A furnace's control panel is set back behind its sheet-steel front. Four of these parts join the two and keep their distance.

- Front: 2 mm steel sheet. Its outer face is in plain view, so no hole or screw may show there.
- Distance from the front's inner face to the panel: 18 mm.
- The panel is fixed from behind by M4 x 10 screws, which first pass through 4 mm of sheet.
- Load: in place, two brackets behind the panel hold it to the side walls, and the front hangs on the panel. When both are drawn out by the front, panel, brackets and instruments hang on these parts: about 3.3 kg (2.8 kg of sheet, 0.5 kg of instruments), shared by four. A finger pushes on the panel with up to 20 N.
- The part must conduct, since the front gets its earth from the panel. The panel is painted.
- Room: a frame round the panel's window passes about 18 mm from the screw's axis.
- 240 a year.

Nothing may show on the front, so the fixing has to end blind behind it. I use a round steel post, 18 mm long, welded to the sheet's inner face and tapped at its free end.

Of the 10 mm screw, 6 mm reach into the post. The M4 thread is 8 mm deep and its drilling 11 mm, so the screw clamps before it bottoms. The last 7 mm stay solid, and the thread ends 10 mm from the weld.

A diameter of 10 mm leaves 3 mm of wall round the thread and about 13 mm to the window's frame. Strength is no issue: 8 N at 18 mm gives about 1.5 MPa at the weld.

The post keeps the size of bright S235 bar. The lathe only drills, taps, breaks the edges by 0.5 mm and parts it off. It is powder-coated together with the front, with the tapped end masked. That alone doesn't carry the earth, since the panel's own paint would lie under the post. The panel's front must be masked too, 12 mm across round each of the four screw holes, so that bare metal meets bare metal. The front hides these spots.

The model, in CadQuery:

```python
"""Front boss. Its tapped end, at the panel, lies on z = 0; the end welded to the front is at z = -18."""

import cadquery as cq

FRONT = 65
TB = 2
EDGE = 0.5  # chamfer of turned pieces
PITCH = {3: 0.5, 4: 0.7, 5: 0.8, 6: 1, 8: 1.25}  # ISO 261 coarse
PANEL_Y = -45
FRONT_BOSS_D, FRONT_THREAD, FRONT_DRILL = 10, 8, 11  # the panel's seats on the front

d = FRONT_BOSS_D
length = PANEL_Y + FRONT - TB
screw = 4
tapped = FRONT_THREAD
drilled = FRONT_DRILL

post = (
    cq.Workplane("XY")
    .circle(d / 2)
    .extrude(-length)
    .faces("|Z")
    .edges()
    .chamfer(EDGE)
    .faces(">Z")
    .workplane(origin=(0, 0, 0))
    .hole(screw, tapped)
    .faces(">Z")
    .workplane(origin=(0, 0, 0))
    .hole(screw - PITCH[screw], drilled)
)

result = post
```
